The last gear in a toy tank's gearbox turns the sprocket's shaft. Datum: its own axis, with z in mm from the vehicle's middle plane.

- Driven by a moulded pinion of 14 teeth, module 0.6, 20 degrees, profile shift +0.25, 15.3 mm away, at z 15.1 to 19.9.
- On the pinion's axis a wheel of 10.65 mm tip radius turns at z 19.9 to 22.2.
- Runs in two plastic bores of 8.2 mm: z 11 to 15.0, with a 0.5 mm lead-in at its z 15.0 mouth, and z 28.8 to 32.0, where a shoulder with a 7 mm hole closes the bore.
- A hexagon steel shaft, 5 mm across flats, slides through. A clip on it bears on this gear at z 10.75.
- 49 N mm at rated load; 107 rpm unloaded; 195 N mm when the motor stalls.
- Greased for life; 60,000 a year.

Centres of 15.3 mm at module 0.6 make 51 teeth in all, so this gear has 37, with a shift of -0.25 to match the pinion. At stall they carry 195 / 11.1 = 17.6 N over a 4 mm face, about 21 MPa at the root. Acetal takes that, and it runs in plain bores.

Gear and both journals are one moulding, so no separate bearings are needed. The journals are 8 mm; the neighbouring wheel passes about 0.5 mm from the long one. The rim stands on a 1.5 mm web, which keeps thick sections out of the moulding.

The hexagon drives only over the inner 7.5 mm, at 5.12 mm across flats. Beyond that it is wider, drafted and rounded at its corners, clear of the shaft. The short fitted length is easier to hold true than a hexagon 21 mm long.

CAD program (build123d, mm):

```python
"""Output gear."""

import math
from build123d import *

FINE_DRAFT = 0.6  # posts, ribs and bores
PIN_DRAFT = 0.5  # cored holes and sockets
END_PLAY = 0.25
LEAD_IN = 0.5  # radius at the short journal's root and in the corners of the wide bore
BOX_Z0 = 11
BOX_Z1 = 33
BOX_WALL = 1.4
MODULE = 0.6
OUTPUT_N = 37
STAGES = 4
SHIFT = 0.25
BACKLASH = 0.12
OUTPUT_FACE = 4
GEAR_STEP = 3
GEAR_PLAY = 0.2
GEAR_TOP_Z = BOX_Z1 - BOX_WALL - 2 * GEAR_PLAY
OUTPUT_Z = GEAR_TOP_Z - STAGES * GEAR_STEP - OUTPUT_FACE
JOURNAL_D = 8
JOURNAL_END_Z = 31.8
OUTPUT_WEB = 1.5
SHAFT_AF = 5
SLIP_AF = SHAFT_AF + 0.12  # the gear slides on the hexagon
BASE = (Align.CENTER, Align.CENTER, Align.MIN)
CUT = Mode.SUBTRACT


def tan(degrees):
    return math.tan(math.radians(degrees))


def polar(r, degrees, about=(0, 0)):
    return about[0] + r * math.cos(math.radians(degrees)), about[1] + r * math.sin(math.radians(degrees))


def outline(points, plane=Plane.XY):
    with BuildSketch(plane) as sketch:
        with BuildLine():
            Polyline(*points, close=True)
        make_face()
    return sketch.sketch


def turned(points, mode=Mode.ADD):
    """A revolve about z of (radius, z) points."""
    return revolve(outline(points, Plane.XZ), Axis.Z, mode=mode)


def peg(tip_d, root_z, tip_z, at=((0, 0),), mode=Mode.ADD, draft=FINE_DRAFT):
    """Drafted round posts, or the pins that core a hole, from root_z to their tips."""
    length = abs(tip_z - root_z)
    ends = [tip_d / 2 + length * tan(draft), tip_d / 2][:: 1 if tip_z > root_z else -1]
    with Locations(*[(x, y, min(root_z, tip_z)) for x, y in at]):
        return Cone(*ends, length, align=BASE, mode=mode)


def hexagon(across_flats, z0, z1, at=(0, 0), mode=Mode.ADD, draft=0.0):
    corners = [polar(across_flats / math.sqrt(3), 60 * k, at) for k in range(6)]
    return extrude(outline(corners, Plane.XY.offset(z0)), z1 - z0, taper=draft, mode=mode)


def edges_at(shape, z):
    """Its edges that lie level at this height."""
    return shape.edges().filter_by(Plane.XY).filter_by_position(Axis.Z, z - 0.01, z + 0.01)


def roots_on(shape, z):
    """The edges round all that stands on its largest face at this height."""
    face = shape.faces().filter_by(Plane.XY).filter_by_position(Axis.Z, z - 0.01, z + 0.01).sort_by(SortBy.AREA)[-1]
    return face.inner_wires().edges()


def gear_outline(teeth, shift, z, phase=0.0):
    """Involute teeth, 20 degrees, with a tooth phase pitches on from +x."""
    pitch = MODULE * teeth / 2
    base, tip, root = pitch * math.cos(math.radians(20)), pitch + MODULE * (1 + shift), pitch - MODULE * (1.25 - shift)
    involute = lambda r: math.degrees(math.tan(a := math.acos(min(base / r, 1))) - a)
    thickness = MODULE * (math.pi / 2 + 2 * shift * tan(20)) - BACKLASH / 2
    half = lambda r: math.degrees(thickness / 2 / pitch) + involute(pitch) - involute(r)
    radii = (root, (max(base, root) + tip) / 2, tip)
    with BuildSketch(Plane.XY.offset(z)) as sketch:
        with BuildLine():
            edges = []
            for k in range(teeth):
                mid = 360 * (k + phase) / teeth
                rising, falling = ([polar(r, mid + way * half(r)) for r in radii] for way in (-1, 1))
                edges += [Edge.make_three_point_arc(*rising), Edge.make_line(rising[2], falling[2]), Edge.make_three_point_arc(*falling[::-1]), Edge.make_line(falling[0], polar(root, mid + 360 / teeth - half(root)))]
            add(edges)
        make_face()
    return sketch.sketch


top, web = OUTPUT_Z + OUTPUT_FACE, OUTPUT_Z + OUTPUT_WEB
with BuildPart() as gear:
    extrude(gear_outline(OUTPUT_N, -SHIFT, OUTPUT_Z), OUTPUT_FACE)
    turned([(JOURNAL_D / 2, top), (8.4, top), (8.3, web), (JOURNAL_D / 2, web)], CUT)
    peg(JOURNAL_D, web, JOURNAL_END_Z)
    peg(JOURNAL_D, OUTPUT_Z, BOX_Z0 - END_PLAY)
    fillet(edges_at(gear, web), OUTPUT_WEB / 3)
    fillet(roots_on(gear, OUTPUT_Z), LEAD_IN)  # lies in the lead-in of the bore that ends at z 15.0
    chamfer(gear.edges().sort_by(Axis.Z)[0], 0.3)
    hexagon(SLIP_AF, BOX_Z0 - END_PLAY, top - 1, mode=CUT)
    with BuildSketch(Plane.XY.offset(top - 1)) as bore:  # clear of the shaft
        RegularPolygon(SLIP_AF / 2 + 0.08, 6, major_radius=False)
        fillet(bore.vertices(), LEAD_IN)
    extrude(amount=JOURNAL_END_Z - top + 1, taper=-PIN_DRAFT, mode=CUT)

result = gear.part
```
